Design the piece that joins a shock absorber's rod to its upper eye, takes the spring and carries the rebound adjuster. Zero is the spring cup's bearing face; the eye is on the positive side.

- Spring cup: floor from -11 to 0, hole 21 mm, load 9.7 kN.
- Rod: M15 x 1 up to 0, then a 13.6 mm nose that must seat at +3.
- A 5.8 mm push rod comes out of the rod on the axis and ends at +14. Water must not follow it into the rod.
- Its 4 mm cross pin, 35 mm long, lies at +10 and moves 1 mm each way. The outer way needs a stop; inward, the needle must seat first.
- Adjuster knob: M30 x 1 inside, working from +15 to +24; plain 30.2 mm bore below, with click grooves for a 3 mm ball at +4.7.
- Eye: M16 x 1.5 shank, its end between +16 and +22; the lock nut bears at +34.

The eye brings 14 kN. Outdoors, 1,500 a year.

Everything here is concentric, so I turn it from 6061-T6 bar from both ends, then mill the hexagon, the pin's slot and the detent hole.

A 21.04 mm boss presses into the cup, whose floor bears on the step up to 30 mm. The rod screws in over 11 mm and seats on a flat floor at +3. There an 8.2 mm seat, 2 mm deep, holds an O-ring round the push rod, behind a 30° lead-in. A 6 mm hole guides the push rod beyond it.

The slot is 4.1 mm wide. It stops the pin at the outer end and leaves 0.5 mm spare at the other, so the needle closes first. The ball and its spring sit in a 3.1 mm blind hole.

A 24 mm hexagon, 8 mm high, takes the spanner while the lock nut is tightened. The neck under it is the weakest section, 23.6 mm outside with M16 inside: 14,000 / 236 = 59 MPa at most. The price of so many jobs in one piece is several set-ups.

CAD program (CadQuery, mm):

```python
"""End bracket. The spring cup's bearing face, the brief's zero, is at Z = 260 here; the eye is towards +Z."""

import cadquery as cq
from math import cos, radians, tan

EYE_THREAD = (16, 1.5)
KNOB_THREAD = (30, 1)
BRACKET_THREAD = (15, 1)
PLAY, PRESS = 0.1, 0.04  # on the diameter: sliding fits, press fits
GLAND = {1.5: (1.2, 2), 2.5: (2, 3.3)}  # O-ring cord: groove depth and width
PUSH_LEAD = 30
HEX_AF = 24
HEX_Z = 286
NUT_Z = 294
ROD_TOP = 263
PUSH_ROD_D = 5.8
PIN_D = 4
PIN_Z = 270
REBOUND_TRAVEL, OVERTRAVEL = 1, 0.5  # the needle's travel each way, and the slot's spare length beyond shut
BOSS_D, BOSS_Z, BRACKET_Z, KNOB_THREAD_Z, SOCKET_Z, SOCKET_THREAD_Z = 21, 249, 260, 274, 272, 275.5
PUSH_GUIDE_D, PUSH_SEAL_D, PUSH_MOUTH_D = 6, PUSH_ROD_D + 2 * GLAND[1.5][0], 8.9
REBOUND_CLICK_Z = 264.7
CLICK_DEPTH = 0.4
BALL_D = 3
KNOB_PLAY = 0.2
DETENT_SPRING = dict(wire=0.5, outer=2.9, active_coils=3, free_length=4.2, fitted_length=3.6)


def turn(*points):
    """Revolves an outline of (diameter, z) about Z."""
    outline = [(d / 2, z) for d, z in points]
    return cq.Workplane("XZ").polyline(outline).close().revolve(360, (0, 0, 0), (0, 1, 0))


def lead_in(mouth, d, z, way, angle):
    """Two points of an O-ring's lead-in, in a bore or on a shaft: a cone that narrows from its mouth at z to d."""
    return [(mouth, z), (d, z + way * (mouth - d) / 2 / tan(radians(angle)))]


def relief(thread):
    """The diameter of the run-out groove of an outside thread."""
    return thread[0] - 1.4 * thread[1]


def tap_drill(thread):
    return thread[0] - thread[1]


def corners(af):
    """The diameter to which a hexagon's corners are turned."""
    return round(af / cos(radians(30)) - 0.2, 1)


def click_r(hub_d):
    """How far the detent grooves in a knob reach from its axis."""
    return (hub_d + KNOB_PLAY) / 2 + CLICK_DEPTH


def detent(hub_d):
    """How far the floor of a detent's hole is from the axis."""
    return click_r(hub_d) - BALL_D - DETENT_SPRING["fitted_length"]


d, root, boss, hexagon = KNOB_THREAD[0], relief(KNOB_THREAD), BOSS_D + PRESS, corners(HEX_AF)
body = turn(
    (0, BOSS_Z), (boss - 0.6, BOSS_Z), (boss, BOSS_Z + 1), (boss, BRACKET_Z),
    (d - 0.6, BRACKET_Z), (d, BRACKET_Z + 0.3),
    (d, KNOB_THREAD_Z - 1.8), (root, KNOB_THREAD_Z - 1.8), (root, KNOB_THREAD_Z), (d, KNOB_THREAD_Z + 0.7),
    (d, HEX_Z - 2.2), (root, HEX_Z - 1.5), (HEX_AF - 0.4, HEX_Z - 1.5), (HEX_AF - 0.4, HEX_Z), (hexagon, HEX_Z + 1),
    (hexagon, NUT_Z - 0.6), (HEX_AF, NUT_Z), (0, NUT_Z),
)

seal_top = ROD_TOP + GLAND[1.5][1]  # an O-ring on the push rod keeps water out of the rod
bore = turn(
    (0, BOSS_Z), (BRACKET_THREAD[0], BOSS_Z), (BRACKET_THREAD[0], ROD_TOP - 1.6),
    (tap_drill(BRACKET_THREAD), ROD_TOP - 1.6), (tap_drill(BRACKET_THREAD), ROD_TOP),
    *lead_in(PUSH_MOUTH_D, PUSH_SEAL_D, ROD_TOP, 1, PUSH_LEAD), (PUSH_SEAL_D, seal_top), (PUSH_GUIDE_D, seal_top),
    (PUSH_GUIDE_D, SOCKET_Z), (tap_drill(EYE_THREAD), SOCKET_Z), (tap_drill(EYE_THREAD), SOCKET_THREAD_Z),
    (EYE_THREAD[0], SOCKET_THREAD_Z), (EYE_THREAD[0], NUT_Z), (0, NUT_Z),
)

flats = (
    cq.Workplane("XY", origin=(0, 0, HEX_Z))
    .circle(d)
    .polygon(6, HEX_AF / cos(radians(30)))
    .extrude(NUT_Z - HEX_Z)
    .rotate((0, 0, 0), (0, 0, 1), 30)
)

pin_slot = (
    cq.Workplane("YZ", origin=(0, 0, PIN_Z - OVERTRAVEL / 2))
    .slot2D(2 * REBOUND_TRAVEL + OVERTRAVEL + PIN_D + PLAY, PIN_D + PLAY, 90)
    .extrude(d, both=True)
)

# a flat-bottomed hole, open towards +Y
detent_hole = (
    cq.Workplane("XZ", origin=(0, detent(d), REBOUND_CLICK_Z))
    .circle((BALL_D + PLAY) / 2)
    .extrude(-d)
)

result = body.cut(bore).cut(flats).cut(pin_slot).cut(detent_hole)
```
